- One of four supports between a drone's plastic spray tank and its two side rails.
- Rail: top face 25 mm wide with 3 mm rounded edges, sloping 12.5° lengthwise.
- Tank: lies parallel to the rail, 8 mm above it. Its underside is flat only between 3 and 13 mm from the rail's inner edge, then curves upward. Four M5 bolts, two through each rail, also hold it, with 1 mm of play all round.
- Load: 30 kg of liquid and a light tank. The rear pair bears most: about 120 N each, and 360 N in a 3 g landing. The rotors add vibration.
- The tank must not slide down the slope or wear through.
- Leaked farm chemicals and wash water. 4,000 a year.

The gap sets the thickness at 8 mm. I make the pad of EPDM, which damps vibration and stands water and sun. Dry, it grips the tank on the 12.5° slope, which takes a friction of tan 12.5° = 0.22. Wet with spray it may slip, and then the bolts stop the tank once their play is used up.

EPDM swells in the oils and solvents of some farm chemicals. Leaks must be rinsed off the same day, and a pad that has swollen or gone soft must be replaced.

It is 18 mm wide, which fits the 19 mm of flat rail between the rounded edges, and 40 mm long. The tank touches only about 10 mm of that width, so the pressure is 120 N / (10 × 40 mm) = 0.3 MPa at rest, and 0.9 MPa for a moment in a hard landing.

A plain block needs no mould: it is cut from 8 mm sheet on a steel-rule die. The corners are rounded by 4 mm, so that they don't peel once the pad is glued to the rail.

CAD program (build123d, mm):

```python
"""Tank pad."""

import math
from functools import cache
from build123d import *

PAD_L = 40
PAD_W = 18
PAD_T = 8
PAD_ROUND = 4


def outline(points, plane=Plane.XY):
    """A polygon; a third number rounds that corner."""
    if sum(a[0] * b[1] - b[0] * a[1] for a, b in zip(points, points[1:] + points[:1])) < 0:
        points = points[::-1]
    face = Face(Wire.make_polygon([p[:2] for p in points]))
    for x, y, radius in (p for p in points if len(p) == 3):
        face = face.fillet_2d(radius, [min(face.vertices(), key=lambda v: math.hypot(v.X - x, v.Y - y))])
    return plane.location * face


def box(x0, x1, y0, y1, plane=Plane.XY, radius=0):
    return outline([(x, y, radius) if radius else (x, y) for x, y in ((x0, y0), (x1, y0), (x1, y1), (x0, y1))], plane)


@cache
def make_tank_pad():
    with BuildPart() as pad:
        extrude(box(-PAD_W / 2, PAD_W / 2, -PAD_L / 2, PAD_L / 2, radius=PAD_ROUND), PAD_T)
    return pad.part


result = make_tank_pad()
```
